Two a year are needed of a top rail that closes one corner of a raised service deck.

Datum: the first deck socket, at deck level. x runs along the rear edge, y along the side edge toward the front.
- Sockets: bore 33.8 mm, 115 mm high, at (0, 0) and (830, 1,165). The rail ends in them, at the deck surface.
- The rail follows both deck edges and turns at (830, 0).
- Two posts support it from below, at (627, 0) and (830, 625). Their tops are hollowed for a 33.7 mm tube.
- Its centre line lies 1,000 mm above the deck, level with the railings beside it.
- A lower rail is welded to its uprights at 575 mm.
- Load: a person leaning with 300 N, level, at the top.
- Hands slide along it. Indoors, painted surroundings.

One tube can be both uprights and the top rail, so a hand meets no joint or open end. The sockets and post saddles fix the outside at 33.7 mm; the wall is 3.2 mm, in S235, which bends and welds well.

Three right-angle bends make the shape: one at the top of each upright and one at the deck corner. All have a centre radius of 70 mm, so one bending tool does them. The developed length is about 3.9 m, which comes out of a single 6 m tube.

If an upright takes the whole 300 N, it bends above its socket with 300 N × 885 mm = 266 N m. The tube's section modulus is 2,140 mm³, so the stress is 124 MPa. The two posts share that load in practice.

At the brief's height, the rail is too low to guard a raised deck on a machine: its top is 1,017 mm up, 83 mm short of the 1,100 mm that ISO 14122-3 asks for. This part can't cure that within the brief, which sets the centre line at 1,000 mm, level with the railings beside it. The lead engineer is asked to decide, before any of them is made, on a centre line at 1,100 mm for this rail and those railings, with posts 100 mm longer.

The lower rail could then stay where it is, with a gap of 495 mm above it, and the developed length of 4.1 m would still come out of a 6 m tube. The upright's stress then becomes 300 N × 985 mm / 2,140 mm³ = 138 MPa, still well under the 235 MPa yield of S235.

The model, in build123d:

```python
"""Rear corner railing.

The origin is the middle of the machine, at deck level. The brief's first socket
is at (2250, 925) here, and y runs toward the rear, opposite to the brief's y.
"""

from functools import cache
from build123d import *

CUT = Mode.SUBTRACT
RAIL_PIPE = (33.7, 3.2)
RAILING_Y = 925
RAILING_H = 1000
RAIL_BEND = 70
REAR_CORNER = [(2250, RAILING_Y), (3080, RAILING_Y), (3080, -240)]


def bent(path, d, wall, radius):
    """Tube, or rod if it has no wall, bent through the corners of a path."""
    with BuildLine(mode=Mode.PRIVATE) as spine:
        FilletPolyline(*path, radius=radius)
    with BuildSketch(Plane(path[0], z_dir=Vector(path[1]) - Vector(path[0])), mode=Mode.PRIVATE) as section:
        Circle(d / 2)
        if wall:
            Circle(d / 2 - wall, mode=CUT)
    sweep(section.sketch, spine.wire())


def hoop(plan):
    """The path of a top rail that comes down to the floor at both ends."""
    return [(*plan[0], 0), *[(x, y, RAILING_H) for x, y in plan], (*plan[-1], 0)]


@cache
def make_rear_corner_railing():
    with BuildPart() as piece:
        bent(hoop(REAR_CORNER), *RAIL_PIPE, RAIL_BEND)
    return piece.part


result = make_rear_corner_railing()
```
